This is the upper arm of a toy robot's right side; a motor swings it from 20 degrees back to 90 degrees forward. The datum is the shoulder axis, with sideways distances from the robot's centre plane.

- Shoulder shaft: 4 mm, with a flat 1.55 mm from its axis, from 63.3 to 81.3 mm. An M3 end continues to 87 mm and takes a lock nut and 7 mm washers. A flange held by friction ends at 63 mm.
- Wrist pivot: a 3 mm pin, 96 mm below, centred at 95.5 mm between cheeks 18.6 mm apart.
- A rear bar follows behind. When the arm is back, a 5.4 mm boss on it, at 72.4 mm, comes forward to 2.9 mm behind the shoulder axis, 24 to 30 mm below it, both measured with the arm as upright.
- A 2 mm cable runs from shoulder to wrist and must not be pinched.
- A trim panel, 17 x 33.6 x 1.5 mm, covers the upper front.
- Torque 0.58 N m, lifting load 17 N. 20,000 a year.

The wrist lies further out than the shoulder, so below the barrel the bar slants outward by 15 degrees and then turns upright at the pivot. It is ABS, moulded and sprayed silver, and cored from behind to side walls of 1.8 mm.

The shaft's flat is the hard point. At 0.58 N m its edge presses on the bore with about 3 x 580 / (1.26² x 18) = 61 MPa. That is more than ABS stands, so the bore will yield a little there before the load spreads. I use the full 18 mm of flat and a bore 0.05 mm tight. The barrel round it is 14.5 mm in diameter. A 10.3 mm pocket outside takes the nut. This joint needs a test.

The wrist eye is 18 mm wide, 0.3 mm clear of each cheek, with a running bore that widens from 3.2 to 3.5 mm. Side cores form these holes. A notch in the back clears the rear bar's boss. The cable crosses the barrel in a 3 mm groove and is tied to a narrow strip between two slots, which the trim panel hides. The groove breaks into the nut's pocket, and the nut's corners reach 3.2 mm from the shoulder axis. With the groove's floor at 3.4 mm the cable would pass only 0.2 mm from them and could chafe, so I put the floor at 4.2 mm. The cable then rests on the pocket's two edges, 6 mm apart, and clears the corners by 1 mm. Its back is 6.2 mm from the axis, still 1 mm below the barrel's surface.

The part in build123d (millimetres):

```python
"""Front bar right."""

from functools import cache
from math import atan2, copysign, cos, degrees, dist, hypot, pi, radians, sin, tan
from build123d import *

DRAFT = 0.7
PIN = 3.0
AXLE = 4.0
RUN = 0.2
TIGHT = -0.05
SHAFT_FLAT = 1.55  # from the axis of a 4 mm shaft
LEVEL = 3.8
END_PLAY = 0.2
CLUTCH_L = 6.8
EYE_R = 4.5
LID_X = 51.8
CASE_X = LID_X - 3 * LEVEL - 1.8
LEAD_D = 2.0
TIE_STRIP = (2.0, 1.5)
TIE_SLOT = (2.9, 1.4)
BAR_TIE = 20.0
ARM_L = 96.0
SPLAY = 15.0
WRIST_X = 95.5
BARREL_D = 14.5
BARREL_X = (63.3, 88.0)
ARM_SHAFT = (CASE_X + 1.5, LID_X - END_PLAY - CLUTCH_L, BARREL_X[0], 81.3)
BAR_END = 9.0
LEAD_GROOVE = (83.7, 5.2)
CUT = Mode.SUBTRACT


def spot(axis, p, t):
    return {"x": Vector(t, p[0], p[1]), "y": Vector(p[0], t, p[1]), "z": Vector(p[0], p[1], t)}[axis]


def rect(u0, u1, v0, v1):
    """Its sides count from the lower one: bottom, right, top, left."""
    return [(u0, v0), (u1, v0), (u1, v1), (u0, v1)]


def polar(centre, radius, angle):
    return centre[0] + radius * cos(radians(angle)), centre[1] + radius * sin(radians(angle))


def inset(outline, by):
    """The outline with its sides moved in: one amount for all, or one for each side."""
    n = len(outline)
    by = list(by) if isinstance(by, (list, tuple)) else [by] * n
    sides = list(zip(outline, outline[1:] + outline[:1]))
    hand = copysign(1, sum(p[0] * q[1] - q[0] * p[1] for p, q in sides))
    lines = []
    for (p, q), d in zip(sides, by):
        a, b = hand * (p[1] - q[1]) / dist(p, q), hand * (q[0] - p[0]) / dist(p, q)
        lines.append((a, b, a * p[0] + b * p[1] + d))
    return [((c * e - f * b) / (a * e - d * b), (a * f - d * c) / (a * e - d * b)) for (a, b, c), (d, e, f) in zip(lines[-1:] + lines, lines)]


def flat_loft(rings):
    """A ruled loft through polygons, with plane faces."""
    panes = [rings[0], rings[-1]]
    for low, high in zip(rings, rings[1:]):
        for k in range(len(low)):
            a, b, c, d = low[k - 1], low[k], high[k], high[k - 1]
            panes += [[a, b, c, d]] if abs((b - a).cross(c - a).normalized().dot(d - a)) < 1e-7 else [[a, b, c], [a, c, d]]
    solid = Solid(Shell([Face(Wire.make_polygon(pane)) for pane in panes]))
    return solid if solid.volume > 0 else Solid(Shell([-face for face in solid.faces()]))


def form(axis, outline, *levels):
    """A loft of one outline through levels (place on the axis, inset)."""
    return flat_loft([[spot(axis, p, t) for p in inset(outline, by)] for t, by in levels])


def lean(a, b):
    return abs(b - a) * tan(radians(DRAFT))


def pad(axis, outline, a, b, bevel=0):
    """A drafted extrusion from a to b. bevel moves the sides further in at b."""
    return form(axis, outline, (a, 0), (b, [v + lean(a, b) for v in bevel] if isinstance(bevel, (list, tuple)) else bevel + lean(a, b)))


def block(axis, outline, a, b, edge=1.0, depth=None):
    """A drafted extrusion from a to b whose far edges are chamfered: edge across (one amount, or one for each side) and depth along."""
    edges = list(edge) if isinstance(edge, (list, tuple)) else [edge] * len(outline)
    knee = b - copysign(depth or max(edges), b - a)
    return form(axis, outline, (a, 0), (knee, lean(a, knee)), (b, [v + lean(a, b) for v in edges])).clean()


def slab(axis, outline, a, b):
    return form(axis, outline, (a, 0), (b, 0))


def turned(axis, centre, *steps):
    """A solid of revolution through steps (diameter, place on the axis)."""
    line = [(0, steps[0][1]), *steps, (0, steps[-1][1])]
    line = [p for p, q in zip(line, line[1:] + [None]) if p != q]
    section = Face(Wire.make_polygon([spot(axis, (centre[0] + d / 2, centre[1]), t) for d, t in line]))
    return Solid.revolve(section, 360, Axis(spot(axis, centre, 0), spot(axis, (0, 0), 1)))


def rod(axis, centre, d, a, b):
    return turned(axis, centre, (d, a), (d, b))


def flatted(axis, d, flat, a, b):
    """A shaft or bore with a flat on its first axis."""
    return rod(axis, (0, 0), d, a, b).cut(slab(axis, rect(flat, d, -d, d), min(a, b) - 1, max(a, b) + 1)).solid()


def stroke(*line, width=0.6):
    """The outline of a groove or rib along a line."""
    ways = [atan2(q[1] - p[1], q[0] - p[0]) for p, q in zip(line, line[1:])]
    turns = [(a, (b - a + pi) % (2 * pi) - pi) for a, b in zip(ways[:1] + ways, ways + ways[-1:])]
    edge = lambda side: [polar(p, side * width / 2 / cos(turn / 2), degrees(a + turn / 2) + 90) for p, (a, turn) in zip(line, turns)]
    return edge(-1) + edge(1)[::-1]


def turn(p, angle, origin=(0, 0)):
    return polar(origin, hypot(*p), degrees(atan2(p[1], p[0])) + angle)


ARM_TOP = (76.4, -6.0)
ARM_BEND = (WRIST_X - ARM_TOP[0]) / sin(radians(SPLAY))


def splayed(*points):
    """Points given across and down the splayed part of a bar, as (x, z)."""
    return [turn((across, -down), SPLAY, ARM_TOP) for across, down in points]


def splayed_rect(half, top, bottom):
    return splayed((-half, bottom), (half, bottom), (half, top), (-half, top))


ARM_PANEL = splayed((-4.6, 39.6), (4.6, 39.6), (6, 33.4), (8.5, 33), (8.5, 6), (-8.5, 6), (-8.5, 33), (-6, 33.4))
ARM_FACE, BAR_STRIP_Y = -12.0, -8.4


def front_bar_slides(side=1):
    hand = (lambda s: s) if side > 0 else (lambda s: s.mirror(Plane.YZ))
    inward, outward = ("-X", "+X")[::side]
    return [(hand(flatted("x", AXLE + TIGHT, SHAFT_FLAT, 40, ARM_SHAFT[3])), inward), (hand(turned("x", (0, 0), (10.3, ARM_SHAFT[3]), (10.5, BARREL_X[1] - 2.8), (10.5, 130))), outward),
            (hand(turned("x", (0, -ARM_L), (PIN + RUN, WRIST_X - 10), (PIN + RUN + 0.8, 130))), outward)]


@cache
def make_front_bar_left():
    x0, x1, end = WRIST_X - BAR_END, WRIST_X + BAR_END, (0, -ARM_L)
    upper = [*splayed((-10.3, 45.5), (10.3, 45.5), (10.3, 3)), (87.2, -2), (65.6, -2), *splayed((-10.3, 0))]
    spine = [(x0, -ARM_L), (x1, -ARM_L), *splayed((9.3, ARM_BEND - 2), (9.3, 30), (-9.3, 30), (-9.3, ARM_BEND + 0.5))]
    lower = splayed_rect(9.2, 30, 72)
    with BuildPart() as part:
        add([rod("x", (0, 0), BARREL_D, 60, 90) & pad("y", rect(*BARREL_X, -8, 8), 0, way * 8) for way in (1, -1)])
        add([block("y", upper, 0, ARM_FACE, [2.6, 0.4, 0.4, 0, 0.4, 0.4], 2.6), pad("y", upper, 0, 4)])
        add([pad("y", spine, 0, -4), pad("y", spine, 0, 4), pad("y", lower, 0, -7)])
        add(rod("x", end, 2 * EYE_R - 0.2, x0 - 1, x1 + 1) & pad("y", rect(x0, x1, -ARM_L - 6, -ARM_L + 1), 0, 5).fuse(pad("y", rect(x0, x1, -ARM_L - 6, -ARM_L + 1), 0, -5)))
        tilt = Pos(ARM_TOP[0], 0, ARM_TOP[1]) * Rot(Y=-SPLAY)
        add([tilt * turned("z", (u, -6.8), (4.4, -44), (4.4, -56.5), (5.2, -57), (5.2, -69.5), (2.4, -70), (2.4, -71)) for u in (-3.9, 3.9)])  # rams
        add([block("y", splayed((u - 1, 71), (u + 1, 71), (u + 1, 53), (u - 1, 53)), -6, -12.6, [0, 0.2, 4, 0.2], 4) for u in (-8.1, 8.1)])
        bracket = [(WRIST_X - 11, -81), (WRIST_X + 11, -81), *splayed((11.5, 70.4), (-9.15, 70.4))]
        add(pad("y", bracket, 0, -9.2))  # bracket at the rams' ends
        pocket = pad("y", [(WRIST_X - 5, -79.4), (WRIST_X + 9.4, -79.4), *splayed((9.9, 72.2), (-4, 72.2))], -11, -4.6)
        add(pocket.cut(pad("y", rect(WRIST_X + 0.4, WRIST_X + 2, -81, -70), -4, -12)), mode=CUT)  # a rib parts the bracket's pocket
        add(slab("y", stroke(*splayed((-9.8, 34.6), (-7.3, 34.9), (-5.8, 41.1), (5.8, 41.1), (7.3, 34.9), (9.8, 34.6)), width=1.2), ARM_FACE + 0.5, ARM_FACE - 0.6))  # rim round the panel's foot
        add([pad("y", splayed((-8.5, 41.5), (8.5, 41.5), (8.5, 6.6), (-8.5, 6.6)), 5, ARM_FACE + 2.6), pad("y", splayed_rect(7.4, 38, 70.4), 5, -5.4)], mode=CUT)
        add(pad("y", [(x0 + 1.8, 5 - ARM_L), (x1 - 1.8, 5 - ARM_L), *splayed((7.3, ARM_BEND - 1.8), (7.3, 68), (-7.3, 68), (-7.3, ARM_BEND + 0.2))], 5, -2.6), mode=CUT)
        add(pad("y", [*splayed((-8.4, 8), (8.4, 8)), (85.2, -5.8), (67.6, -5.8)], 8, -4.6), mode=CUT)
        add(pad("y", [*splayed((-8.6, 4), (8.6, 4)), (85.4, -3.6), (67.4, -3.6)], ARM_FACE - 1, -6.4), mode=CUT)  # pocket under the barrel
        add([slab("y", inset(ARM_PANEL, -0.5), ARM_FACE + 1, -14), rod("y", splayed((0, 44.6))[0], 3, ARM_FACE + 2, -14)], mode=CUT)
        add([s for s, _ in front_bar_slides()] + [pad("y", rect(69, 75.6, -33.4, -21.6), 5, 1.6)], mode=CUT)  # the notch clears the rear bar's boss when the arm is swung back
        (x, y), half = LEAD_GROOVE, TIE_STRIP[0] / 2
        add(pad("y", rect(x - 1.5, x + 1.5, -7, 9), 9, y - LEAD_D / 2), mode=CUT)  # the hand's lead lies in this groove, out of the rear bar's reach and 1 clear of the lock nut's corners
        add(slab("y", splayed_rect(half, BAR_TIE - 3.5, BAR_TIE + 3.5), ARM_FACE + 2, BAR_STRIP_Y))  # and is tied to this strip, behind the panel
        window = lambda a, b: splayed(*((u, BAR_TIE + v) for u, v in rect(a, b, -TIE_SLOT[0] / 2, TIE_SLOT[0] / 2)))
        add([slab("y", window(way * half, way * (half + TIE_SLOT[1])), ARM_FACE, BAR_STRIP_Y + 1) for way in (1, -1)], mode=CUT)
        add(slab("y", window(-half, half), ARM_FACE, BAR_STRIP_Y - TIE_STRIP[1]), mode=CUT)
    return part.part


piece = make_front_bar_left()

with BuildPart() as part:
    add(piece)
    mirror(about=Plane.YZ, mode=Mode.REPLACE)

result = part.part
```
